Each of the two satellite antennas on a robot mower's mast needs a short holder, 400 a year. It stands upright on a steel bar 40 mm wide, whose edges are rounded to 4 mm, and is painted with the mast after welding. The antenna weighs 0.3 kg and has a round spigot of ASA plastic, 23.8 mm across and 16 mm long, that drops in from above.

Its lead, with a plug already on it, leaves the spigot's underside and goes on down through an 18 mm hole in the bar, which has a rubber grommet 2 mm high. So the antenna must go in without being turned, and it must not shake loose or lift out while the machine mows. Keep it low, because the mast is close to its height limit.

A threaded mount would twist the lead, so the antenna just drops into a plain socket and one screw holds it. A piece of S235 tube, 30 mm across with a 3 mm wall, already has the right 24 mm bore. It is sawn, drilled and tapped, and welds straight to the steel bar, with 5 mm left on each side. Only 1 mm of that is flat before the bar's edge rounds away, so the bead is kept to 3 mm there.

The bore gives 0.2 mm of play, which over the 16 mm spigot is at most 0.7 degrees of tilt. Paint 0.07 mm thick would take 0.14 mm of that play, so the bore and the thread are plugged while the mast is painted. A wipe of silicone grease then keeps the bare bore from rusting onto the spigot, and doesn't harm the ASA. The tube must be cold-drawn precision tube: the ridge inside a plain welded one would stop the spigot, and the bore of a hot-finished seamless one can be off by more than the play. An M5 set screw, 18 mm up, meets the spigot in the middle of its length and presses it against the far wall. The 3 mm wall gives it nearly four turns of thread. The screw needs a dry nylon locking patch, or vibration would work it loose; liquid thread locker can crack the ASA.

The post is 26 mm high: 16 mm for the spigot and 10 mm below it, where the lead clears the grommet and enters the bar. Anything more would only raise the antenna.

The model, in build123d:

```python
"""Antenna post."""

from functools import cache
from math import cos, radians, sin
from build123d import *

ANTENNA_POST, ANTENNA_POST_H = (30, 3), 26
ANTENNA_SCREW_Z = 18


def holes(d, points, plane=Plane.XY, depth=None):
    with Locations(*[plane.location * Pos(*p) for p in points]):
        Hole(d / 2, depth)


def tube(section, length, start=0, end=0):
    """A square or round tube along z, with its ends mitred about y."""
    w = section[0]
    with BuildSketch(Plane.XY.offset(-w * bool(start))) as sketch:
        if len(section) == 2:
            Circle(w / 2)
            Circle(w / 2 - section[1], mode=Mode.SUBTRACT)
        else:
            RectangleRounded(w, section[1], section[3])
            RectangleRounded(w - 2 * section[2], section[1] - 2 * section[2], section[3] - section[2], mode=Mode.SUBTRACT)
    extrude(sketch.sketch, length + w * bool(start) + w * bool(end))
    for z, mitre, keep in ((0, start, Keep.TOP), (length, end, Keep.BOTTOM)):
        if mitre:
            split(bisect_by=Plane((0, 0, z), z_dir=(-sin(radians(mitre)), 0, cos(radians(mitre)))), keep=keep)


@cache
def make_antenna_post():
    """The antenna drops in without turning and a set screw holds it; its lead runs on inside the bar."""
    with BuildPart() as part:
        tube(ANTENNA_POST, ANTENNA_POST_H)
        holes(5, [(0, ANTENNA_SCREW_Z)], Plane.XZ.offset(ANTENNA_POST[0] / 2), 6)
    return part.part


result = make_antenna_post()
```
